Three studs pull a 29 kg lathe chuck and its work onto a D1-3 spindle, and 1,800 are needed a year. With the chuck's seat as datum, each screws into an M10 x 1 hole 25 mm deep whose first 7 mm is opened out to 14.6 mm, and its ISO 702-2 shank of 14.29 mm enters a 15.08 mm spindle hole. There a cam of 10 mm radius, centred 17.5 mm beyond the seat, turns in to within 3 mm of the stud's axis and pulls with up to 5 kN. On that same side an M6 lock screw, its 10 mm head sunk below the seat and centred 11 mm from the stud's axis, must stop the stud from turning but leave it slightly loose; the fitter has to be able to set the depth by eye and correct it in steps of one turn.

The pull is off centre, and that governs the strength. Direct stress in the 8.5 mm thread relief is 5,000 / 57 = 88 MPa. The cam's offset of about 5 mm can add 5,000 × 5 / 60 = 415 MPa until the shank leans on its hole. Toughened 42CrMo4 carries both, and blackening gives some protection from rust.

- **Cam notch:** 10 mm radius and 4.2 mm deep. The shank runs on to 32 mm from the seat, which leaves about 7 mm of metal behind the notch for the cam to pull on.
- **Scallop:** 1.4 mm deep along the shank. It clears the lock screw's head by about 0.25 mm, so the stud can find the cam but can't turn round.
- **Setting groove:** 1 mm wide, level with the chuck's seat when the depth is right. One turn moves it 1 mm.
- **Shank end:** 5 mm under the seat in a 7 mm counterbore, so there is room to screw the stud in further.

It is turned from both ends and then notched on the mill.

The part in build123d (millimetres):

```python
"""Camlock stud."""

from build123d import *

STUD_D = 14.29
STUD_OUT, STUD_IN = 32, 5  # shank beyond and under the seat
STUD_THREAD = 10
STUD_THREAD_L = 17
STUD_RELIEF_D, STUD_RELIEF_W = 8.5, 2
STUD_CHAMFER = 0.8
STUD_MARK_W, STUD_MARK_DEPTH = 1, 0.3  # setting groove
CAM_AT, CAM_R, CAM_DEPTH = 17.5, 10, 4.2  # notch for the spindle's cam
SCALLOP_R, SCALLOP_DEPTH = 6, 1.4


def stud_outline():
    """Radius and z along the stud, from the threaded end; z = 0 is the chuck's seat."""
    tip, thread, shank = STUD_IN + STUD_THREAD_L, STUD_THREAD / 2, STUD_D / 2
    return [(thread - STUD_CHAMFER, tip), (thread, tip - STUD_CHAMFER), (thread, STUD_IN), (shank, STUD_IN),
            (shank, STUD_CHAMFER - STUD_OUT), (shank - STUD_CHAMFER, -STUD_OUT)]


# D1-3 camlock stud, with the shank diameter of ISO 702-2
r = STUD_D / 2
with BuildPart() as stud:
    with BuildSketch(Plane.XZ):
        Polygon((0, STUD_IN + STUD_THREAD_L), (0, -STUD_OUT), *stud_outline()[::-1], align=None)
        # Thread relief and setting groove
        with Locations((STUD_THREAD / 2, STUD_IN + STUD_RELIEF_W / 2)):
            Rectangle(STUD_THREAD - STUD_RELIEF_D, STUD_RELIEF_W, mode=Mode.SUBTRACT)
        with Locations((r, 0)):
            Rectangle(2 * STUD_MARK_DEPTH, STUD_MARK_W, mode=Mode.SUBTRACT)
    revolve(axis=Axis.Z)
    # Cam notch
    with BuildSketch(Plane.XZ):
        with Locations((r - CAM_DEPTH + CAM_R, -CAM_AT)):
            Circle(CAM_R)
    extrude(amount=STUD_D, both=True, mode=Mode.SUBTRACT)
    # Scallop that takes the lock screw's head and leads past the open cam
    with Locations((r - SCALLOP_DEPTH + SCALLOP_R, 0)):
        Hole(SCALLOP_R)

result = stud.part
```
